The stator core of a 200 W servo motor is a stack 20 mm long, and this is one sheet of it. 40 sheets make a stack, 800,000 a year. All sizes are from the motor's axis.

Outside is an aluminium housing with a 55 H7 bore, which must grip the stack; a 2 mm pin stands 0.56 into that bore to clock it. The stack goes in with the housing warmed to 170 °C and a film of retaining compound, good for 200 °C, on its rim. Inside, a ten-pole rotor 34.8 across turns at 3000 r/min, which is 250 Hz, and a 35 mm bearing has to pass through at assembly.

The stack carries twelve coils, one to a tooth, each of 17 turns in up to seven rows at 0.86 pitch, over 0.15 film. A winding needle 1.6 wide lays them. Expect about 0.14 mWb at most through a tooth. The end formers each have two 1 mm pins, on a radius of 25.6, in line with the teeth at 60° and 300° from the clocking pin. Peak torque is 1.9 N m.

I make the sheet a closed ring, so the bore stays round without any joints. It is 0.5 mm M400-50A with self-bonding varnish. A compound die cuts bore, slots and rim in one stroke, and they lie true to each other.

The bore is 35.6 mm: 0.4 mm of running gap, and 0.3 mm a side for the bearing. Teeth are 4.5 mm wide, so the flux density is 0.14 mWb / (4.5 x 20 mm²), about 1.6 T. Each tooth's flux splits two ways in the yoke, so 2.2 mm behind the slots is enough there.

Slot mouths are 2.4 mm, which lets the 1.6 mm needle through. The slot is 6.3 mm deep behind the tooth tips: seven rows at 0.86 mm plus film at both ends.

The rim is 55.08 mm, +0.02/-0.06, for a shrink fit. The shrink alone won't always hold: the smallest rim is 0.01 mm loose in the largest bore, and a housing 90 K warmer outgrows the steel by about 0.05 mm. The retaining compound must hold the stack then, so it can't be left out. A notch 2.1 mm wide and 0.7 deep runs on the pin, and two 1.3 mm holes take the formers' pins.

The model, in CadQuery:

```python
"""Stator lamination. A closed ring, with its first tooth along x."""

import math
import cadquery as cq

TEETH = 12
HALF_PITCH = 180 / TEETH
STATOR_D, STATOR_BORE, STATOR_SHRINK = 55, 35.6, 0.08
SHEET = 0.5
LINER_T = 0.15
WIRE_PITCH = 0.86
COIL_ROWS = 7
TOOTH_W, TIP_BACK, YOKE_FLAT, SLOT_MOUTH, SLOT_R = 4.5, 18.6, 4.6, 2.4, 0.3  # tip's back along the tooth, the yoke's flat across it
YOKE = TIP_BACK + 2 * LINER_T + COIL_ROWS * WIRE_PITCH
CLOCK_NOTCH_W, CLOCK_NOTCH_DEEP = 2.1, 0.7
STACKING_HOLE, STACKING_HOLE_AT, HOLE_TEETH = 1.3, 25.6, (2, 10)


def slope(length, angle):
    return length * math.tan(math.radians(angle))


def polar(radius, angle):
    return radius * math.cos(math.radians(angle)), radius * math.sin(math.radians(angle))


TOOTH_ANGLES = [i * 2 * HALF_PITCH for i in range(TEETH)]
STACKING_HOLES = [polar(STACKING_HOLE_AT, TOOTH_ANGLES[i]) for i in HOLE_TEETH]


def slot_side(along, clear=0):
    """How far the middle of the slot lies from a tooth's centre line, less a clearance square to it."""
    return slope(along, HALF_PITCH) - clear / math.cos(math.radians(HALF_PITCH))


def on_tooth(point, angle):
    x, y = point
    c, s = polar(1, angle)
    return x * c - y * s, x * s + y * c


SLOT_WALL = [(TIP_BACK, slot_side(TIP_BACK, SLOT_MOUTH / 2)), (TIP_BACK, TOOTH_W / 2), (YOKE, TOOTH_W / 2), (YOKE, YOKE_FLAT)]


def both_walls(wall):
    """One wall's points and their mirror image, round a slot whose middle lies along x."""
    half = [on_tooth(p, -HALF_PITCH) for p in wall]
    return [*half, *[(x, -y) for x, y in reversed(half)]]


slot = (
    cq.Workplane("XY")
    .polyline([(STATOR_BORE / 2 - 1, -SLOT_MOUTH / 2), *both_walls(SLOT_WALL), (STATOR_BORE / 2 - 1, SLOT_MOUTH / 2)])
    .close()
    .extrude(SHEET)
    .edges("|Z")
    .filter(lambda e: abs(e.Center().y) > SLOT_MOUTH / 2 + SLOT_R)
    .fillet(SLOT_R)
)

lamination = (
    cq.Workplane("XY")
    .circle((STATOR_D + STATOR_SHRINK) / 2)
    .circle(STATOR_BORE / 2)
    .extrude(SHEET)
)
for angle in TOOTH_ANGLES:
    lamination = lamination.cut(slot.rotate((0, 0, 0), (0, 0, 1), angle + HALF_PITCH))

# This notch runs on the housing's pin
notch = (
    cq.Workplane("XY")
    .center(STATOR_D / 2, 0)
    .rect(2 * CLOCK_NOTCH_DEEP, CLOCK_NOTCH_W)
    .extrude(SHEET)
    .edges("|Z")
    .fillet(SLOT_R)
)
lamination = lamination.cut(notch)

stacking_holes = cq.Workplane("XY").pushPoints(STACKING_HOLES).circle(STACKING_HOLE / 2).extrude(SHEET)
result = lamination.cut(stacking_holes)
```
